This is the front half of a split collar round the foot of a robot arm, 200 a year. It hides the hole in the cabinet top and lies under the heads of the arm's mounting screws. Zero is the arm's axis at the mounting face; the halves meet at y = 0, and this one has y below 0.

- Foot: flange 158 mm across, 12 mm high; above it a 114 mm barrel. A rubber band begins at z = 41.
- Cabinet top: upper face at z = 2, with a 162 mm hole, and a 6.5 mm hole at (110, -20) that must be covered too.
- Two M8 x 40 screws at radius 66, 17.5° either side of the -y direction. They must enter the plate below by 10 mm. Tilting of the arm pulls each with about 1 kN.
- Rear half: M6 thread along y at x = 112, z = 27.5.
- The turning arm sweeps everything above z = 63.

The screw length fixes the first size: M8 x 40 with 10 mm in the plate puts the heads at z = 30. The collar therefore has an 18 mm web between heads and flange, with 15 mm counterbores down to it from the top at z = 38. That top is flush with the 8 mm high screw heads and leaves 25 mm under the turning arm, the least that keeps a finger from being crushed (ISO 13854). A top at z = 46 would sink the heads 8 mm deep, but leave only 17 mm. The rear half needs the same top, and I ask its designer to end it at z = 38 too. The rubber band begins 3 mm higher, so the bore runs up plain.

I mill it from 6061. It is a heavy block with stepped bores, and 200 a year do not call for a casting tool. The outer radius of 90 mm laps the cabinet hole by 9 mm. The underside is at z = 2.3, so the collar clamps on the flange and never on the thin sheet.

A lug runs out to x = 131 and covers the small hole. It also takes the M6 cross screw, sunk to 14 mm from the split. The split face stands back 0.4 mm so that the screw can draw the halves together. The lug's upper outer edge has a 22 mm radius.

The part in CadQuery (millimetres):

```python
"""Front collar."""

import math
import cadquery as cq

RADIUS = 57
FOOT_D = 158
FOOT_FLANGE = 12
FOOT_PCD = 132
FOOT_BOLTS = (252.5, 287.5)
COLLAR_R, COLLAR_LOW, COLLAR_TOP, COLLAR_SLIT = 90, 2.3, 38, 0.8  # the top leaves a finger 25 mm under the turning arm
LUG_END, LUG_HALF, LUG_R, LUG_SCREW = 131, 35, 22, (112, 27.5)
COLLAR_SEAT, LUG_SEAT = 30, 14  # where the screw heads bear
CLEAR = {6: 6.6, 8: 9}


def polar(r, angle):
    return r * math.cos(math.radians(angle)), r * math.sin(math.radians(angle))


def collar_bore():
    foot = cq.Workplane("XY").circle(FOOT_D / 2 + 1).extrude(FOOT_FLANGE)
    return foot.union(cq.Workplane("XY").circle(RADIUS + 0.1).extrude(COLLAR_TOP))


def collar_sketch():
    slit = -COLLAR_SLIT / 2
    return (
        cq.Workplane("XY", origin=(0, 0, COLLAR_LOW))
        .moveTo(-math.sqrt(COLLAR_R**2 - slit**2), slit)
        .threePointArc((0, -COLLAR_R), (math.sqrt(COLLAR_R**2 - LUG_HALF**2), -LUG_HALF))
        .lineTo(LUG_END, -LUG_HALF)
        .lineTo(LUG_END, slit)
        .close()
    )


part = (
    collar_sketch()
    .extrude(COLLAR_TOP - COLLAR_LOW)
    .edges("|Y and >X and >Z")
    .fillet(LUG_R)
    .cut(collar_bore())
)

# Two counterbores from above, and the cross screw
part = (
    part.copyWorkplane(cq.Workplane("XY", origin=(0, 0, COLLAR_TOP)))
    .pushPoints([polar(FOOT_PCD / 2, a) for a in FOOT_BOLTS])
    .cboreHole(CLEAR[8], 15, COLLAR_TOP - COLLAR_SEAT, depth=COLLAR_TOP - FOOT_FLANGE + 1)
    .copyWorkplane(cq.Workplane("XZ", origin=(0, -LUG_HALF, 0)))
    .pushPoints([LUG_SCREW])
    .cboreHole(CLEAR[6], 11, LUG_HALF - LUG_SEAT, depth=LUG_HALF)
)

result = part
```
